- Structure of a robot hand: carries five finger modules above an arm's flange. Datum: the flange's centre lies at (0, 11, 1); x across, y to the back, z up (mm).
- Finger knuckles at (-40, 0, 142), (-13, 0, 158.5), (13, 0, 142) and (40, 0, 142); the outer two lean out 2°. Each module is 24 wide. Its foot lies 66.5 below the knuckle, with M2.5 threads at x ±8, y 15.5 and one at 8.7, 8.6 (last finger -8.7). Motors hang 26.5 below the foot.
- Thumb: same module on its back, knuckle at (-23.5, -43, 49), pointing forward and 15° toward -x. In place of the front screw it takes two M2 screws in its back, at x ±3, 29.7 from the knuckle toward the foot.
- Controller housing below z = 32 (below 26.8 under the thumb), held by M3 screws at z = 37: at x = ±45, y = -0.5 and 9.5, and from behind at x = -22 and 27.5, y = 44. A rear cover leaves room to y = 50.
- Load: 28 N on each fingertip, up to 148 from its module's foot (thumb 168).
- Motor leads, and a sensor's lead at x -3, y 15.3 of each module's foot, must get out to three connection boards. These are 17 wide and 29 high, and stand behind the wall at y = 24, z = 50.5, x = -35, 16.7 and 38.3, on two screws each. Dry lab. 20 a year.

A long finger puts 28 × 0.148 = 4.1 N m on its seat, and the thumb has to cross beneath the second finger. At 20 a year a mould won't pay, and milling the tunnel, tray and leaning pads would take many set-ups. I print it in PA12.

The feet stand on a wall 14.8 mm thick. The second finger gets a pillar 16.5 mm higher, so the thumb's module passes under its motors. Nylon is soft, so the wall is backed by a 2.5 mm skin, a roof that tapers from 7.8 to 2.2 mm below the cover, and two 4 mm bulkheads that reach back to y = 44. The fingertips will still give a few millimetres, to be measured.

The screw holes under the feet are 4.2 mm wide for bonded steel sleeves, which take the preload that would make nylon creep. Wells and ducts through the plate lead the wires to the back. The thumb's tray has a 3 mm floor, but only 1.8 mm is left under the knuckle's washer and 0.8 mm under its screw's head. Nothing rests on it there, yet 0.8 mm is about the least that prints soundly. The tray's two M2 screws pass plain 2.4 mm holes and clamp the nylon itself, so they will lose preload and need threadlocker.

The model, in build123d:

```python
"""Palm base."""

import functools
from build123d import *

HALF, FRONT, BACK, POST_Y = 12, -12.7, 19, 4.2
FOOT = -66.5
BACK_R = 4
LUG_R = 7.5
LUG_Y = 13.3
SCREWS = ((-6, -7.2), (6, -7.2), (-0.5, 8.5))  # (X, Y) of the three drives
MOUNTS = ((-8, 15.5), (8, 15.5))
FRONT_MOUNTS = ((-8.7, 8.6), (8.7, 8.6))
LIMITER = 4
HOLD_DOWNS = ((-3, -29.7), (3, -29.7))
HOLD_DOWN_D = 2
LEAD_FOOT = (-3, 15.3)
MOTOR_L = 21.5
ENCODER_L = 5
KNUCKLE_W = 4.8
THRUST_WASHER = 0.5
KNUCKLE_WASHER = 1
KNUCKLE_SHIM, KNUCKLE_FLOAT = 0.3, 0.03  # the shim is picked at assembly, from 0.1 to 0.5 in steps of 0.05, to leave 0.02 to 0.07 of end float
AXLE_END = LUG_Y + KNUCKLE_W + KNUCKLE_SHIM + THRUST_WASHER + KNUCKLE_FLOAT
YOKE_HEAD = (9, 1)
PALM_Z, PALM_TOP, PALM_HALF, PALM_FRONT, WALL_FRONT = 32, 46, 50, -10, POST_Y
KNUCKLE_Z, RAISE, INNER_X, OUTER_X, FAN = PALM_Z + 110, 16.5, 13, 40, 2
WALL_TOP = KNUCKLE_Z + FOOT
THUMB_AT, THUMB_YAW = (-23.5, -43, 49), 15
TRAY_Z, TRAY_IN, TRAY_OUT, TRAY_END, TRAY_R, TRAY_BLEND, TUNNEL_Y, THUMB_SEAT = 27, 12.3, 14.8, 5, 7, 14, -16.5, 6
MOTOR_ROOM, MOUNT_GRIP, FRONT_GRIP, MOUNT_WASHER, FRONT_WASHER = 5, 5.2, 24.2, 5, 6
WELLS, DUCTS = ((-37.5, -29.5), (9, 37)), ((-37.5, -29.5), (11, 21), (30, 37))  # x ranges of the ways for the leads
WELL_Y, WELL_MOUTHS, MOUTH_Z, DUCT_Z = (-7.8, 11), ((-43.5, -29.5), (5.5, 43.5)), 42.5, 36
SKIN_Y, ROOF_Z, BULKHEADS, BULKHEAD_T, BULKHEAD_Y, LEAD_WINDOW = 21.5, 65.5, (-22, 27.5), 4, 44, (33, 60.5, 8)
EAR_X = 45
EAR_TOP = 43
EAR_SCREWS = (-0.5, 9.5)
EAR_SCREW_Z = 37
HEEL_W = 8
HEEL_L = 9
HEEL_TOP = 42
TAB_Y, TAB_T, COVER_SCREW_Y, COVER_SCREWS = 23.8, 4.4, 21.7, (50, 59, 68)
SHELL_SCREW_Y, SHELL_SCREW_DEPTH, COVER_PILOT = 9, 4, 1.3  # a second row of holes in each end of the wall takes the optional palm shell
COVER_BACK, COVER_R, COVER_FOOT, COVER_LOW, COVER_EDGE, COVER_WALL = 52.5, 30, 29, 68, 3.5, 1.8
PILOT = 1.7
LINK_HOLES = ((5, 12), (-5, -4))
LINK_POST = 5
LINK_X, LINK_Z = (-35, 16.7, 38.3), 50.5
ADD, CUT = Mode.ADD, Mode.SUBTRACT
LOW = (Align.CENTER, Align.CENTER, Align.MIN)
X, Y, Z = Vector(1, 0, 0), Vector(0, 1, 0), Vector(0, 0, 1)


def outline(*points, mode=ADD):
    area = sum(a[0] * b[1] - a[1] * b[0] for a, b in zip(points, points[1:] + points[:1]))
    Polygon(*(points if area > 0 else points[::-1]), align=None, mode=mode)


def brick(xs, ys, zs, mode=ADD):
    with Locations((min(xs), min(ys), min(zs))):
        Box(*(abs(b - a) for a, b in (xs, ys, zs)), align=Align.MIN, mode=mode)


def peg(at, along, d, length, mode=ADD):
    with Locations(Plane(at, z_dir=along)):
        Cylinder(d / 2, length, align=LOW, mode=mode)


def bore(at, along, d, length):
    peg(at, along, d, length, CUT)


def frame_section(front):
    with BuildSketch() as section:
        with Locations((0, (front + BACK) / 2)):
            Rectangle(2 * HALF, BACK - front)
        fillet(section.vertices().group_by(Axis.Y)[-1], BACK_R)
    return section.sketch


FINGERS = {"index": Pos(-OUTER_X, 0, KNUCKLE_Z) * Rot(0, -FAN, 0), "middle": Pos(-INNER_X, 0, KNUCKLE_Z + RAISE), "ring": Pos(INNER_X, 0, KNUCKLE_Z),
           "little": Pos(OUTER_X, 0, KNUCKLE_Z) * Rot(0, FAN, 0)}
FRONT_SCREW = dict(zip(FINGERS, (FRONT_MOUNTS[1], FRONT_MOUNTS[1], FRONT_MOUNTS[1], FRONT_MOUNTS[0])))  # clear of the ears' inserts and the thumb's tunnel
EAR_INSERTS = [Pos(s * EAR_X, y, EAR_SCREW_Z) * Rot(0, 90 * s, 0) for s in (-1, 1) for y in EAR_SCREWS]  # Z points outward
HEEL_INSERTS = [Pos(x, BULKHEAD_Y, EAR_SCREW_Z) * Rot(-90, 0, 0) for x in BULKHEADS]
THUMB = Pos(*THUMB_AT) * Rot(0, 0, -THUMB_YAW) * Rot(90, 0, 0) * Rot(0, 0, 180)
LINK_BOARDS = [Pos(x, BACK + LINK_POST, LINK_Z) * Rot(-90, 0, 0) * Rot(0, 0, 180) for x in LINK_X]


def point(place, *xyz):
    return (place * Pos(*xyz)).position


def tray_plan(half):
    """The thumb's tray, seen from above."""
    with BuildSketch() as plan:
        outline(*[tuple(point(THUMB, x, 0, z))[:2] for x, z in ((half, TRAY_END), (-half, TRAY_END), (-half, FOOT), (half, FOOT))])
        fillet(plan.vertices().sort_by(Axis.Y)[:2], TRAY_R)
    return plan.sketch


def lead_slot(depth):
    """Open to the motor's channel, so that a sensor's lead comes out with its plug on."""
    x, y = LEAD_FOOT
    bore((x, y, FOOT), -Z, 2.4, depth)
    brick((x - 1.2, x + 1.2), (LUG_Y - 1, y), (FOOT - depth, FOOT), CUT)


def mount_hole(at, grip, washer, access):
    bore((*at, FOOT), -Z, LIMITER + 0.2, grip)
    bore((*at, FOOT - grip), -Z, washer + 0.4, access)


def front_mount(at):
    """Its counterbore is open to the motor's channel, which leaves no thin web between them."""
    (x, y), r, below = at, FRONT_WASHER / 2 + 0.2, (FOOT - FRONT_GRIP, 2 * FOOT)
    mount_hole(at, FRONT_GRIP, FRONT_WASHER, -FOOT)
    brick((x - r, x + r), (y - r, y), below, CUT)
    brick((0, x), (y - r, WELL_Y[1]), below, CUT)


def palm_back():
    """The box behind the fingers' wall, trimmed to the room under the cover."""
    room, (window_y, window_z, window_d) = cover_body(COVER_WALL + 0.3), LEAD_WINDOW
    with BuildPart() as box:
        brick((-PALM_HALF, PALM_HALF), (BACK, SKIN_Y), (PALM_Z, WALL_TOP))
        brick((-PALM_HALF, PALM_HALF), (BACK, BULKHEAD_Y), (ROOF_Z, WALL_TOP))
        for x in BULKHEADS:
            brick((x - BULKHEAD_T / 2, x + BULKHEAD_T / 2), (BACK, BULKHEAD_Y), (PALM_Z, WALL_TOP))
            brick((x - HEEL_W / 2, x + HEEL_W / 2), (BULKHEAD_Y - HEEL_L, BULKHEAD_Y), (PALM_Z, HEEL_TOP))
        for s in (-1, 1):
            brick((s * PALM_HALF, s * (PALM_HALF - COVER_WALL - TAB_T)), (BACK, TAB_Y), (PALM_Z, WALL_TOP))
        bore((BULKHEADS[0] - BULKHEAD_T / 2, window_y, window_z), X, window_d, BULKHEAD_T)
        add(room, mode=Mode.INTERSECT)
    return box.part


@functools.cache
def make_palm_base():
    pillar, tray, back = frame_section(POST_Y), tray_plan(TRAY_OUT), palm_back()
    with BuildPart() as palm:
        with BuildSketch(Plane.XY.offset(PALM_Z)) as plan:
            outline((-PALM_HALF, PALM_FRONT), (PALM_HALF, PALM_FRONT), (PALM_HALF, BACK), (-PALM_HALF, BACK))
            add(tray)
            left, right = plan.vertices().filter_by(lambda v: abs(v.Y - PALM_FRONT) < 0.01 and abs(v.X) < PALM_HALF - 1).sort_by(Axis.X)
            fillet(right, TRAY_BLEND)
        extrude(amount=PALM_TOP - PALM_Z)
        extrude(Pos(0, 0, TRAY_Z) * tray, PALM_Z - TRAY_Z, Z)
        brick((-PALM_HALF, PALM_HALF), (WALL_FRONT, BACK), (PALM_TOP, WALL_TOP))
        # a pillar under the middle finger, and a leaning pad under each outer one
        for name, height in (("middle", RAISE + 1), ("index", 2), ("little", 2)):
            with Locations(FINGERS[name] * Pos(0, 0, FOOT - height)):
                add(Solid.extrude(pillar.face(), Z * height))
        add(back)
        for s in (-1, 1):
            brick((s * EAR_X, s * PALM_HALF), (PALM_FRONT, BACK), (PALM_Z, EAR_TOP), CUT)
            for z in COVER_SCREWS:
                bore((s * PALM_HALF, COVER_SCREW_Y, z), X * -s, COVER_PILOT, COVER_WALL + TAB_T + 0.2)
                bore((s * PALM_HALF, SHELL_SCREW_Y, z), X * -s, COVER_PILOT, SHELL_SCREW_DEPTH)
        with Locations(*EAR_INSERTS, *HEEL_INSERTS):
            bore((0, 0, 0), -Z, 4, 7)
        # the thumb's tray, tunnel and seat
        with Locations(THUMB):
            brick((-TRAY_OUT, TRAY_OUT), (POST_Y, THUMB_AT[2] - TRAY_Z), (FOOT - THUMB_SEAT, FOOT))
            brick((-TRAY_IN, TRAY_IN), (TUNNEL_Y, BACK), (FOOT, 2 * TRAY_END), CUT)
            for r, y in ((LUG_R + 0.3, AXLE_END + KNUCKLE_WASHER), (YOKE_HEAD[0] / 2 + 0.3, AXLE_END + KNUCKLE_WASHER + YOKE_HEAD[1])):
                brick((-r, r), (BACK, y + 0.25), (-r, 2 * TRAY_END), CUT)
            for x, z in HOLD_DOWNS:
                bore((x, BACK, z), Y, HOLD_DOWN_D + 0.4, THUMB_AT[2] - TRAY_Z - BACK)
            brick((-TRAY_IN, TRAY_IN), (TUNNEL_Y, POST_Y), (FOOT - 2 * THUMB_SEAT, FOOT), CUT)
            brick((SCREWS[2][0] - MOTOR_ROOM + 0.4, SCREWS[2][0] + MOTOR_ROOM - 0.4), (POST_Y, SCREWS[2][1] + MOTOR_ROOM - 0.4), (FOOT - 2 * THUMB_SEAT, FOOT), CUT)
            lead_slot(2 * THUMB_SEAT)
            for at in MOUNTS:
                mount_hole(at, MOUNT_GRIP, MOUNT_WASHER, 2 * THUMB_SEAT)
        # the fingers' seats
        for name, place in FINGERS.items():
            depth = MOTOR_L + ENCODER_L + (0 if name == "middle" else 3.5)
            with Locations(place):
                brick((-HALF - 0.5, HALF + 0.5), (FRONT, BACK), (FOOT, FOOT + 3), CUT)
                brick((-MOTOR_ROOM - 0.3, MOTOR_ROOM - 0.3), (POST_Y - 1, LUG_Y), (FOOT - depth, FOOT), CUT)
                lead_slot(depth)
                for at in MOUNTS:
                    mount_hole(at, MOUNT_GRIP, MOUNT_WASHER, -FOOT)
                front_mount(FRONT_SCREW[name])
        for well, mouth in zip(WELLS, WELL_MOUTHS):
            brick(well, WELL_Y, (PALM_Z, PALM_TOP), CUT)
            brick(mouth, (WELL_Y[0], WALL_FRONT), (MOUTH_Z, PALM_TOP), CUT)
        for duct in DUCTS:
            brick(duct, (WALL_FRONT, SKIN_Y), (PALM_Z, DUCT_Z), CUT)
        for place in LINK_BOARDS:
            with Locations(place):
                for x, y in LINK_HOLES:
                    peg((x, y, 0), -Z, 5, LINK_POST + 1)
                    bore((x, y, 0), -Z, PILOT, LINK_POST + 1)
    return palm.part


def cover_plan(inset, front):
    with BuildSketch() as plan:
        outline((inset - PALM_HALF, front), (PALM_HALF - inset, front), (PALM_HALF - inset, COVER_BACK - inset), (inset - PALM_HALF, COVER_BACK - inset))
        fillet(plan.vertices().group_by(Axis.Y)[-1], COVER_R - inset)
    return plan.sketch


def cover_body(inset):
    roof = Plane((0, BACK, WALL_TOP), x_dir=X, z_dir=(0, WALL_TOP - COVER_LOW, COVER_BACK - BACK)).offset(-inset)
    plan = cover_plan(inset, BACK)
    with BuildPart() as body:
        extrude(Pos(0, 0, COVER_FOOT) * plan, WALL_TOP - COVER_FOOT + 1)
        split(bisect_by=roof, keep=Keep.BOTTOM)
        fillet(body.faces().sort_by(Axis.Z)[-1].edges().filter_by(lambda e: e.center().Y > BACK + 0.1), COVER_EDGE - inset)
    return body.part


result = make_palm_base()
```
